Bonds a circuit breaker's steel frame to the earth strip under its truck.

Datum: an M6 clearance hole in the frame's side wall, 51 mm above the truck's floor. The screw enters from outside; no spanner reaches inside.
- On the floor: an M8 stud 125 mm inward from the wall and 17 mm ahead of the hole; M5 threads 45 and 90 mm inward, 28 mm ahead.
- A second link takes the space beyond 140 mm inward.
- Obstacles: a post, which reaches 29.5 mm inward, ends 25.5 mm ahead of the hole, and a rear wall starts 7 mm behind it. The truck's side lip reaches 3 mm inside the wall, its top 37 mm above the floor. Below it a wheel axle ends level with the wall.
- Fault current up to 18 kA; state how long the link bears it below 200 °C.
- Indoor, occasional condensation. 1500 a year.

Post and rear wall leave 32.5 mm, so the link is a 30 x 3 mm strip of ETP copper, laser-cut and folded like a stair. It passes 0.5 mm over the truck's lip, then drops 22 mm inside the wall, clear of the axle. On the floor it widens to 39 mm to take in the M5 holes. Tin protects the contact faces.

The M6 thread is in a steel plate riveted to the strip's inner face, since nothing can be held from inside. A clinch nut in an 8.7 mm hole would be simpler, but the frame's hole puts it 5 mm from the strip's rear edge, which leaves only 0.65 mm of copper there. That is too little: an M6 clinch nut needs about 8.6 mm from its centre to an edge, or the edge bulges and the nut loses its grip. Even a strip that touched the rear wall would give only 7 mm.

The plate is zinc-plated, 28 x 12 x 6 mm, and ends level with the strip's rear edge. Two 3 mm steel rivets, 10 and 18 mm ahead of the screw, keep it from turning. They are struck flush into countersinks on the wall's side, so that the copper lies flat on the frame. The screw clamps the copper between plate and wall, so the 1.7 mm of copper behind its 6.6 mm hole has no nut to hold.

At 18 kA the 90 mm² carry 200 A/mm². From 40 °C the copper reaches 200 °C in about 0.6 s. Longer faults need more section.

The model, in FreeCAD:

```python
"""Right earth link.

x = 0 is the breaker's middle, y = 0 its front and z = 0 the rail under its wheels; y runs to the rear.
The frame's hole meets the link at (290, 377, 58).
"""

import FreeCAD as App
import Part
from FreeCAD import Vector
import math

SIDES = (-1, 1)
CLEAR = {3: 3.4, 4: 4.5, 5: 5.5, 6: 6.6, 8: 9, 10: 11, 12: 13.5, 16: 17.5}  # screw holes, ISO 273
FRAME_HALF, FRAME_T = 294, 4
INSIDE_HALF = FRAME_HALF - FRAME_T
BOND_SCREW = (377, 58)
BOND_Y, BOND_T, BOND_STEP, BOND_BAR = (352, 382), 3, 22, (256, 343)  # on the tray's floor a link widens from that corner, for its holes
NUT_RIVETS, RIVET_HOLE, RIVET_SINK = (359, 367), 3.2, 6  # they hold the tapped plate, and are flush on the wall's side
BOND_FEET = [(x, BOND_BAR[1] + 6) for x in (-245, -55, 200, 245)]
TRAY_T = 3
TRAY_BOTTOM = 4
TRAY_TOP = 44
TRAY_FLOOR = TRAY_BOTTOM + TRAY_T
EARTH_STRIP_X = 150
STRIP_W = 60
STRIP_ENDS = (95, 372)
STRIP_GAP = 1
STRIP_STUDS = [(EARTH_STRIP_X + s * STRIP_W / 4, STRIP_ENDS[1] - 12) for s in SIDES]


def outline(*corners):
    """A polygon with square corners; a fourth number is that corner's radius."""
    points = [Vector(*c[:3]) for c in corners]
    bends = []
    for i, c in enumerate(corners):
        p, radius = points[i], c[3] if len(c) > 3 else 0
        u = (points[i - 1] - p).normalize() * radius
        v = (points[(i + 1) % len(points)] - p).normalize() * radius
        bends.append((p + u, p + (u + v) * (1 - math.sqrt(0.5)), p + v, radius))
    edges = []
    for i, (start, middle, end, radius) in enumerate(bends):
        edges.append(Part.LineSegment(bends[i - 1][2], start).toShape())
        if radius:
            edges.append(Part.Arc(start, middle, end).toShape())
    return Part.Face(Part.Wire(edges))


def rounds(diameter, centres, start, end):
    """Upright cylinders at centres in (x, y)."""
    return [Part.makeCylinder(diameter / 2, end - start, Vector(x, y, start)) for x, y in centres]


side = 1

wall, step_x, step_z, end = side * INSIDE_HALF, side * (INSIDE_HALF - BOND_STEP), TRAY_TOP + 0.5, EARTH_STRIP_X + side * STRIP_GAP
(corner, edge), top = BOND_BAR, TRAY_FLOOR + BOND_T
y, thick = BOND_Y[0], side * BOND_T
inner, outer = BOND_T, 2 * BOND_T  # bend radii

section = outline(
    (end, y, TRAY_FLOOR),
    (step_x, y, TRAY_FLOOR, outer),
    (step_x, y, step_z, inner),
    (wall, y, step_z, outer),
    (wall, y, BOND_SCREW[1] + 12),
    (wall - thick, y, BOND_SCREW[1] + 12),
    (wall - thick, y, step_z + BOND_T, inner),
    (step_x - thick, y, step_z + BOND_T, outer),
    (step_x - thick, y, top, inner),
    (end, y, top),
)
link = section.extrude(Vector(0, BOND_Y[1] - BOND_Y[0], 0))

foot = outline(
    (side * corner, y, TRAY_FLOOR),
    (side * corner, edge, TRAY_FLOOR, 3),
    (end, edge, TRAY_FLOOR, 3),
    (end, y, TRAY_FLOOR),
)
link = link.fuse(foot.extrude(Vector(0, 0, BOND_T))).removeSplitter()

inward = Vector(-side, 0, 0)
holes = [Part.makeCylinder(CLEAR[6] / 2, BOND_STEP, Vector(wall, *BOND_SCREW), inward)]
for rivet_y in NUT_RIVETS:
    at = Vector(wall, rivet_y, BOND_SCREW[1])
    holes.append(Part.makeCylinder(RIVET_HOLE / 2, BOND_STEP, at, inward))
    holes.append(Part.makeCone(RIVET_SINK / 2, 0, RIVET_SINK / 2, at, inward))  # countersink of 90 degrees
holes += rounds(CLEAR[5], BOND_FEET, TRAY_FLOOR, top)
holes += rounds(CLEAR[8], STRIP_STUDS, TRAY_FLOOR, top)
for hole in holes:
    link = link.cut(hole)

result = link.removeSplitter()
Part.show(result)
```
